If the controller fails, a peg must stop a robot's shoulder at either end of its swing. The peg is fitted from outside through a 10.5 mm aluminium wall, crosses a 1.5 mm gap and runs in a groove in the turning arm, 15 mm wide, 12 mm deep and 56 mm from the shoulder axis. At each end of the groove it meets a plastic buffer that fills nearly the groove's full depth. Drive and weight together reach 520 N m, which is 9.3 kN on the peg, along the groove and from either side. It has to be replaceable after a hard blow, without taking the arm off. We need 1,000 a year.

A blow of 9.3 kN on a short cantilever calls for strong steel, so the peg is 42CrMo4. It is turned in one piece with its flange, which is then milled to shape and drilled.

The peg is 14 mm thick, which leaves 0.5 mm on each side in the groove, and it ends 0.5 mm above the groove's floor. The blow acts about 7.5 mm beyond the wall, which is 18 mm from the flange that takes its moment. Bending at the flange is at most 9,300 x 18 / (π x 14³ / 32) = 620 MPa. This steel yields at about 750 MPa when quenched and tempered, so the peg must be made from it in that state.

The wall is too thin to hold the peg upright by itself. A 7 mm thick flange lies on its outside, 38 mm long in the direction of the blow but only 16 mm wide. Two M5 screws, 14 mm either side of the peg, hold it down against the tilting moment from both directions. With those two screws out, the peg draws straight out of the wall.

CAD program (FreeCAD, mm):

```python
"""J2 stop peg. Its flange lies along the blow and takes the moment."""

import FreeCAD as App
import Part
from FreeCAD import Vector

CLEARANCE = {3: 3.4, 4: 4.5, 5: 5.5, 6: 6.6, 8: 9, 10: 11, 12: 14}  # ISO 273
SLIP = 0.04
LEAD_IN = 0.5

# A hard stop: a steel peg runs in a groove, and meets a buffer just past either end of the travel.
PEG, DEPTH = 14, 12
STOP_PLAY = 0.5
PEG_CHEEK, PEG_FLANGE, PEG_SCREWS = 10.5, (38, 7), [(0, 14), (0, -14)]  # the wall that a flanged peg passes; its flange: long, thick
SCREW_SIZE = 5
CHEEK_GAP = 1.5


def peg_profile():
    """The profile with a lead-in on each outer corner."""
    r = (PEG - SLIP / 2) / 2
    bottom = STOP_PLAY - DEPTH - CHEEK_GAP - PEG_CHEEK
    flange_r, top = PEG_FLANGE[0] / 2, PEG_FLANGE[1]
    return [
        (0, bottom),
        (r - LEAD_IN, bottom),
        (r, bottom + LEAD_IN),
        (r, 0),
        (flange_r - LEAD_IN, 0),
        (flange_r, LEAD_IN),
        (flange_r, top - LEAD_IN),
        (flange_r - LEAD_IN, top),
        (0, top),
    ]


def turned(profile):
    points = [Vector(x, 0, z) for x, z in profile]
    face = Part.Face(Part.makePolygon(points + points[:1]))
    return face.revolve(Vector(0, 0, 0), Vector(0, 0, 1), 360)


peg = turned(peg_profile())

width, size = PEG + 2, 2 * PEG_FLANGE[0]
peg = peg.common(Part.makeBox(width, size, size, Vector(-width / 2, -size / 2, -size / 2)))

# screw holes
for x, y in PEG_SCREWS:
    peg = peg.cut(Part.makeCylinder(CLEARANCE[SCREW_SIZE] / 2, PEG_FLANGE[1] + 0.5, Vector(x, y, -0.5)))

result = peg
Part.show(result)
```
